- Soft filling of the side bolsters that flank the massage track in a chair's backrest, one left and one right.
- Datum: the lower front of the sitter's back line, which runs on through (106, 172), (257, 322), (320, 430), (364, 555) and (445, 706) mm, rearward and up. The bolster's front follows it.
- Behind, the back cover's edge lies on an arc of 872 mm radius about (-318, 610).
- Sideways there are 116 mm between the track's rail and the armrest, and 122 mm between the rail and a steel plate higher up.
- An air bag, 140 x 84 x 10 mm empty, must lie in it beside the ribs. It fills to 35 kPa through a hose, 6 mm across, that comes up from below.
- A sewn cover, 1 mm thick, goes over it from above and stays open at the bottom.
- 3,000 a year.

The bolster has to hold its shape under a tight cover and still give under a shoulder, so it is moulded polyurethane foam. Moulding also gives the rolled edges, which a straight cut from block would not.

The front follows the sitter's back line, and the rear stays about 10 mm clear of the back cover's edge. The foam is 106 mm thick; with its cover that makes 108 mm of the 116 available beside the armrest. The edges of both faces are rolled, so the cover lies without folds. The bottom is cut flat, where the cover is open.

A pocket of 142 x 86 mm, 13 mm deep, takes the air bag with 1 mm to spare on each side and 3 mm above it when empty. Its walls are drafted. The pocket alone is closed all round, and under a cover that opens only at the bottom the hose would have no way to the bag. So a groove, 8 mm wide at its floor, runs in the same face from 4 mm past the pocket's middle straight down to the flat bottom, 184 mm long and 21 mm deep. Its floor lies 8 mm below the pocket's, so the 6 mm hose passes under the bag.

One mould serves both sides, which halves the tooling. The price is that the pocket faces the track on the right and away from it on the left. Whether the squeeze feels equal has to be tested.

The part in build123d (millimetres):

```python
"""Back wing foam. x runs rearward, y up and z to the sitter's left from the middle of its thickness; the brief's datum lies at x = 958, y = 520."""

import math
from functools import cache
from build123d import *

HIDE = 1  # synthetic leather


def inward(points, by):
    """A closed, anticlockwise outline moved inward."""
    out = []
    for a, b, c in zip(points[-1:] + points[:-1], points, points[1:] + points[:1]):
        way = ((b - a).normalized() * (c - b).length + (c - b).normalized() * (b - a).length).normalized()
        out.append(b + Vector(-way.Y, way.X) * by)
    return out


def roll(start, end, turn=80):
    """Rings (inset, height) of a rolled edge, from where it stands upright to where it lies flat."""
    turns = [math.radians(turn * k / 3) for k in range(4)]
    return [(round(start[0] + (end[0] - start[0]) * (1 - math.cos(t)) / (1 - math.cos(turns[-1])), 3), round(start[1] + (end[1] - start[1]) * math.sin(t) / math.sin(turns[-1]), 3)) for t in turns]


WELT_WIDTH, WELT_HEIGHT = 6, 1.8


def sculpt(outline, runs, inset=0.0, crowned=False, hollow=False, welts=True, slope=0.0):
    """A smooth body lofted along z through copies of a closed outline. runs: lists of rings (inset, height), lofted one by one; a gap between two runs is a piped seam.
    inset: the same body that much smaller all round. crowned: the rings shrink toward the middle. hollow: the underside stays where it is. slope: the rings rise along x."""
    points = [Vector(*p) for p in outline]
    if sum(a.cross(b).Z for a, b in zip(points, points[1:] + points[:1])) < 0:
        points.reverse()
    knots = [0.0]
    for a, b in zip(points, points[1:] + points[:1]):
        knots.append(knots[-1] + (b - a).length)
    low, high = (Vector(pick(p.X for p in points), pick(p.Y for p in points)) for pick in (min, max))
    middle, half = (low + high) / 2, (high - low) / 2
    rings = list(dict.fromkeys(r for run in runs for r in run))
    path = [Vector(rings[0][0] + 1, rings[0][1]), *(Vector(*r) for r in rings), Vector(rings[-1][0] + 1, rings[-1][1])]
    normals = [Vector((b - a).Y, (a - b).X).normalized() for a, b in zip(path, path[1:])]
    shift = {r: (m + n) * (inset / (1 + m.dot(n))) for r, m, n in zip(rings, normals, normals[1:])}
    if hollow:
        shift[rings[0]] = Vector(inset / normals[1].X, 0)

    def wire(depth, height, more):
        ring = [middle + Vector((p - middle).X * (1 - depth / half.X), (p - middle).Y * (1 - depth / half.Y)) for p in points] if crowned else points
        ring = inward(ring, more.X + depth * (not crowned))
        return Wire([Edge.make_spline([p + Vector(0, 0, height + more.Y + slope * p.X) for p in ring], periodic=True, parameters=knots)])

    lofts = [[wire(*r, shift[r]) for r in run] for run in runs]
    for k, (run, after) in enumerate(zip(runs, runs[1:])):
        a, b = run[-1], after[0]
        if a != b:
            bead = [wire(a[0] + (b[0] - a[0]) * t, a[1] + (b[1] - a[1]) * t, shift[a] * (1 - t) + shift[b] * t - Vector(WELT_HEIGHT, 0)) for t in [0.5] * welts]
            lofts.append([lofts[k][-1], *bead, lofts[k + 1][0]])
    skins = [face for wires in lofts for face in Shell.make_loft(wires).faces()]
    return Solid(Shell([Face(lofts[0][0]), *skins, Face(lofts[len(runs) - 1][-1])])).fix()


def bolster(half, edge, reach, belly=2):
    """Runs of an upholstered block between z = -half and half: a crowned band, and a piped seam and a rolled edge at each end."""
    end, band = roll((belly, half - reach), (belly + edge, half)), half - reach - WELT_WIDTH
    return [[(d, -h) for d, h in end[::-1]], [(belly, -band), (0, 0), (belly, band)], end]


def within(body, mouths):
    for mouth in mouths:
        body = body.split(mouth)
    return body


def padding(form, *mouths, less=()):
    """The foam that fills a cover, less its pockets."""
    with BuildPart(mode=Mode.PRIVATE) as part:
        add(within(form(HIDE, False), mouths))
        for pocket in less:
            add(pocket, mode=Mode.SUBTRACT)
    return part.part


def above(height):
    """A mouth at the bottom of a side profile."""
    return Plane((0, height, 0), z_dir=(0, 1, 0))


def slab(size, corner, high, draft=0):
    """A block with round corners on z = 0 that widens by the draft."""
    with BuildPart(mode=Mode.PRIVATE) as part:
        with BuildSketch():
            RectangleRounded(*size, corner)
        extrude(amount=high, taper=-draft)
    return part.part


LARGE_PACK = (140, 84)


def pocket(size, frame, deep=40):
    return slab((size[0] + 2, size[1] + 2), 5, deep, 2).moved(frame)


BACK_FRONT = [(958, 520), (1010, 612), (1064, 692), (1134, 766), (1215, 842), (1278, 950), (1322, 1075), (1360, 1172), (1403, 1226), (1448, 1244), (1484, 1230)]
WING = [(950, 486), *BACK_FRONT, (1502, 1185), (1500, 1060), (1466, 880), (1394, 708), (1290, 566), (1215, 496), (1170, 474), (1060, 470), (975, 470)]
WING_HALF, WING_MOUTH, WING_PACK_AT = 54, above(480), Pos(1140, 660, 40) * Rot(0, 0, 52)
WING_GROOVE, WING_GROOVE_AT = (8, 200), Pos(1140, 564, 32)  # for the air bag's hose, from under the bag out through the bottom


def wing_form(inset, welts=True):
    return sculpt(WING, bolster(WING_HALF, 14, 20), inset, welts=welts)


@cache
def make_back_wing_foam():
    return padding(wing_form, WING_MOUTH, less=[pocket(LARGE_PACK, WING_PACK_AT), slab(WING_GROOVE, 3, 40, 2).moved(WING_GROOVE_AT)])


result = make_back_wing_foam()
```
